Design the loop on top of a pool cleaner's knob. In the pool a snap hook of 4 mm wire tows the cable from it; afterwards a pole hook lifts the empty machine by it.

Measured from the knob's centre, on the pivot axis:

- two holes of 3.3 mm, through walls that run from 56.2 to 58.4 mm on either side;
- behind each wall a hollow, open below, back to the knob's neck at 50.1 mm;
- a slot from each hole, 2.7 mm wide there, widening down to the knob's lower edge, for fitting;
- an outlet collar of radius 37.5 mm that rises 16.5 mm above the axis, to be cleared.

The loop swings about 200 degrees, from lid to lid. It carries 100 N at its crown and mustn't spring out under that pull. It lives in chlorinated water. Yearly need: 12,000.

A loop that snaps into two holes and carries 100 N wants springy wire, so this is 3 mm stainless 316, spring-hard and bent in one plane. The springier 301 pits in chlorinated water, most of all in the wet hollows round the heads. At 3 mm the 316 has a tensile strength of over 1,200 MPa, enough for the stress below. The bow has a radius of 67 mm, which clears the knob's edge as it swings down either way.

A pull at the crown draws the legs together. The knob's neck stops them at 50.1 mm, and that support matters. With it, about 24 N a side including the squeeze below, the crown sees 50 N x 57 mm - 24 N x 71 mm = 1.1 N m, or 430 MPa in the wire. Without it the moment would be 2.9 N m and the stress about 1,080 MPa.

Each end is headed to 5.4 mm, too large for the 3.3 mm hole, so the legs can't spring outward and escape. For fitting, the legs are spread by 1.5 mm a side; the heads enter the open hollows from below while the wire snaps through the 2.7 mm slots.

The ends' rub on the neck keeps the loop up for the pole hook. Ends that stood at 50.1 mm would only touch it, with no squeeze, and the loop would drop, so each leg is 1.5 mm longer and the free ends stand at 48.6 mm. The bow gives about 0.37 mm a side for each newton, so they press with about 4 N. With a friction of 0.2 at a mean arm of 1.35 mm, that holds 2 x 0.2 x 4 N x 1.35 mm = 2.2 N mm; the loop's 15 g ask for 1.9 N mm at 20 degrees from upright.

The part in OpenSCAD (millimetres):

```openscad
// Bail, drawn free, before it is fitted. Its headed ends are caught in two hollows of the knob, and its spring presses them on the neck there, enough to stay up; the cable's pull swings it.

$fn = 96;

BAIL_WIRE = 3;  // spring-hard stainless 316
BAIL_R = 67;
BAIL_BEND = 4.5;
BAIL_LEG = 13.9;  // the free ends stand at 48.6, and the knob's neck spreads them to 50.1
BAIL_HEAD = [5.4, 1.5];

eps = 0.1;  // degrees by which each bend runs into the leg and the bow

// Wire bent to radius r in the XZ plane, from angle a0 to a1
module bend(r, a0, a1, steps = $fn) {
    rotate([90, 0, 0])
        rotate([0, 0, a0])
            rotate_extrude(angle = a1 - a0, $fn = steps)
                translate([r, 0])
                    circle(d = BAIL_WIRE, $fn = 96);
}

// A headed leg and the bend that joins it to the bow
module leg() {
    translate([BAIL_R - BAIL_BEND - BAIL_LEG, 0, 0])
        rotate([0, 90, 0]) {
            cylinder(d = BAIL_WIRE, h = BAIL_LEG);
            cylinder(d = BAIL_HEAD[0], h = BAIL_HEAD[1]);
        }
    translate([BAIL_R - BAIL_BEND, 0, BAIL_BEND])
        bend(BAIL_BEND, -90 - eps, eps);
}

union() {
    for (m = [0, 1])
        mirror([m, 0, 0])
            leg();
    translate([0, 0, BAIL_BEND])
        bend(BAIL_R, 0, 180, steps = 360);
}
```
